Pupils mount a controller and their own experiments on the top plate of a small robot car. The battery and motor drivers lie on another plate 50 mm below.

Requirements, from the plate's middle, x forward, y left:
- Rests on four M3 standoffs, 4.75 mm across flats, at (±24.5, ±29).
- Takes an Arduino Uno on top, with 3 mm screws at (12.5, 24.5), (11.3, -23.8), (-39.5, 19.4) and (-39.5, -8.6).
- Offers general fixing points near all four corners.
- Carries 20 N at any of (±70, ±70.5) when parked, without lasting bend.
- Lets leads through from below, and a hand in from both sides.
- Stays within 250 mm long and 255 mm wide, and as light as possible.
- Indoor use, 1,000 a year.

The corner load decides this plate. It acts 62 mm from the nearest standoff, so the moment is 20 x 62 = 1,240 N mm. In 2 mm 6061-T6 even a strip only 25 mm wide would see 6 x 1,240 / (25 x 4) = 74 MPa, against a yield of about 276. The true peak near the holes is still to be tested. A hand leaning there with 100 N would bend it, which I accept for the low weight of about 130 g.

The plate is 190 mm square, so the load points lie well inside its edge. Both sides are cut in to a 90 mm waist, where a hand reaches the drivers. Both ends are hollowed by 17 mm.

Each front ear has a group of thirteen holes and each rear ear fourteen, 3.2 to 4 mm across, and two 86 mm slots run crosswise for straps. Leads come up through a 12 mm hole behind the controller. All this is flat work, so it is laser-cut, deburred and anodised black.

The part in CadQuery (millimetres):

```python
"""Upper deck."""

import cadquery as cq

SHEET = 2  # the plate's thickness
STANDOFF_GRID = (49, 58)  # the Raspberry Pi's hole pattern
M3_CLEAR = 3.4
DECK_HALF, WAIST_HALF = 190 / 2, 90 / 2
UPPER_HOLLOW = 78  # both hollow ends, from the middle
BOW_HALF = 60  # half chord of the hollow ends
EAR_INNER = 47  # where an ear's inner edge meets its end
WAIST_SHORT, WAIST_LONG = 32, 39  # where the ears' inner edges meet the waist
CORNER_R = 4
TIP_R = 0.4
EAR_Y, UPPER_EAR_X = 70.5, 70  # middle of an ear's holes
FOOT_GRID, UPPER_EAR_GRID = (30, 24), 15
UPPER_SPARE = (-2.5, 15)
SLOT_W, SLOT_L, EAR_HOLE_D, PAIR_HOLE_D, BOARD_HOLE_D, CENTRE_HOLE_D, CABLE_HOLE_D = 4, 86, 4, 3.2, 3, 14, 12
UPPER_SLOT_X = 67
UPPER_CABLE_X = -50
EDGE_GRIDS = [(55, 82), (80, 81)]
UNO_HOLES, UNO_HOLE_D = [(13.97, 2.54), (15.24, 50.8), (66.04, 7.62), (66.04, 35.56)], 3.2  # Arduino Uno, from the board's corner
UNO_CORNER = (-26.5, 27)  # the board's corner, before its holes are mirrored fore and aft
BOARD_HOLES = [(-28, 12.5), (-11, 4.5), (15, 0), (35.5, 0), (39, 12), (33, -9), (33, -24.5), (43.5, -24), (-32, -23.5)]
DART = [(60, 0), (45, 7.5), (48, 2), (32, 10), (41, 0)]  # half of the upper deck's opening


def both_sides(points):
    """A half outline and its mirror image in the x axis, as one run."""
    return [*points, *[(x, -y) for x, y in reversed(points) if y]]


def ear_grid(dx, dy):
    """The corners of a dx by dy grid around the middle of each ear."""
    return [
        (ex * UPPER_EAR_X + i * dx / 2, ey * EAR_Y + j * dy / 2)
        for ex in (-1, 1)
        for ey in (-1, 1)
        for i in (-1, 1)
        for j in (-1, 1)
    ]


corners = [(DECK_HALF, DECK_HALF), (EAR_INNER, DECK_HALF), (WAIST_SHORT, WAIST_HALF), (-WAIST_LONG, WAIST_HALF), (-EAR_INNER, DECK_HALF), (-DECK_HALF, DECK_HALF)]

deck = (
    cq.Workplane("XY")
    .moveTo(DECK_HALF, BOW_HALF)
    .polyline([*corners, (-DECK_HALF, BOW_HALF)], includeCurrent=True)
    .threePointArc((-UPPER_HOLLOW, 0), (-DECK_HALF, -BOW_HALF))
    .polyline([*[(x, -y) for x, y in reversed(corners)], (DECK_HALF, -BOW_HALF)], includeCurrent=True)
    .threePointArc((UPPER_HOLLOW, 0), (DECK_HALF, BOW_HALF))
    .close()
    .extrude(SHEET)
)

# all corners but the ends of the hollows
deck = deck.edges("|Z").filter(lambda e: abs(abs(e.Center().y) - BOW_HALF) > 1).fillet(CORNER_R)

# ears and side slots
deck = (
    deck.faces(">Z")
    .workplane(origin=(0, 0, 0))
    .rarray(2 * UPPER_EAR_X, 2 * EAR_Y, 2, 2)
    .hole(M3_CLEAR)
    .pushPoints(ear_grid(UPPER_EAR_GRID, UPPER_EAR_GRID))
    .hole(EAR_HOLE_D)
    .pushPoints(ear_grid(*FOOT_GRID) + ear_grid(*FOOT_GRID[::-1]))
    .hole(PAIR_HOLE_D)
    .pushPoints(both_sides([(-UPPER_EAR_X - UPPER_SPARE[0], EAR_Y + UPPER_SPARE[1])]))
    .hole(M3_CLEAR)
    .pushPoints([(-UPPER_SLOT_X, 0), (UPPER_SLOT_X, 0)])
    .slot2D(SLOT_L, SLOT_W, 90)
    .cutThruAll()
)

# the waist's round holes, the board holes mirrored fore and aft
deck = (
    deck.faces(">Z")
    .workplane(origin=(0, 0, 0))
    .pushPoints([(0, 0)])
    .hole(CENTRE_HOLE_D)
    .pushPoints([(UPPER_CABLE_X, 0)])
    .hole(CABLE_HOLE_D)
    .pushPoints([(-x, y) for x, y in BOARD_HOLES])
    .hole(BOARD_HOLE_D)
    .pushPoints([(-(UNO_CORNER[0] + x), UNO_CORNER[1] - y) for x, y in UNO_HOLES])
    .hole(UNO_HOLE_D)
)
for grid in (STANDOFF_GRID, *EDGE_GRIDS):
    deck = deck.faces(">Z").workplane(origin=(0, 0, 0)).rarray(*grid, 2, 2).hole(M3_CLEAR)

dart = cq.Sketch().polygon([*both_sides(DART), DART[0]]).vertices().fillet(TIP_R)
deck = deck.cut(cq.Workplane("XY").placeSketch(dart).extrude(SHEET))

result = deck
```
